The plug needs its rating, maker's mark and approvals on show for its whole life on building sites, where it is wiped, rained on and pushed in and out of sockets. The place for them is a shallow recess in the plug's round shroud. The recess floor is a cylinder of 21.4 mm radius, 21.6 mm long along the axis and 28.6 mm round the curve, with 2.8 mm corners. The shroud around it has a radius of 21.75 mm, and nothing may stand above that, because the shroud slides into a socket. The shroud is polyamide. We need 300,000 a year.

A socket wall passes over this label at every use, so it has to lie below the shroud's surface. The recess is 21.75 - 21.4 = 0.35 mm deep. A polyester film 0.2 mm thick with its adhesive leaves the edge 0.15 mm down, out of reach of the socket.

The blank is 21 × 28 mm, which leaves 0.3 mm all round for placing it by hand or machine. Its corners have a 2.5 mm radius: they follow the recess, and a round corner lifts less easily than a sharp one. Film this thin wraps the 21.4 mm radius without forming, so it is cut flat on a steel-rule die.

CAD program (FreeCAD, mm):

```python
"""Label."""

from math import degrees
import FreeCAD as App
import Part
from FreeCAD import Vector

LABEL_X, LABEL_L, LABEL_W = 18.5, 21, 28
LABEL_CORNER, LABEL_T, LABEL_SEAT_R = 2.5, 0.2, 21.4
margin = 0
thickness = LABEL_T

wrap = degrees((LABEL_W + 2 * margin) / (LABEL_SEAT_R + LABEL_T / 2))
x0 = LABEL_X - LABEL_L / 2 - margin
x1 = LABEL_X + LABEL_L / 2 + margin
z0 = LABEL_SEAT_R
z1 = LABEL_SEAT_R + thickness

profile = Part.Face(Part.makePolygon([
    Vector(x0, 0, z0),
    Vector(x1, 0, z0),
    Vector(x1, 0, z1),
    Vector(x0, 0, z1),
    Vector(x0, 0, z0),
]))
profile.rotate(Vector(0, 0, 0), Vector(1, 0, 0), -wrap / 2)
patch = profile.revolve(Vector(0, 0, 0), Vector(1, 0, 0), wrap)

corners = sorted(patch.Edges, key=lambda e: e.Length)[:4]
patch = patch.makeFillet(LABEL_CORNER + margin, corners)

result = patch
Part.show(result)
```
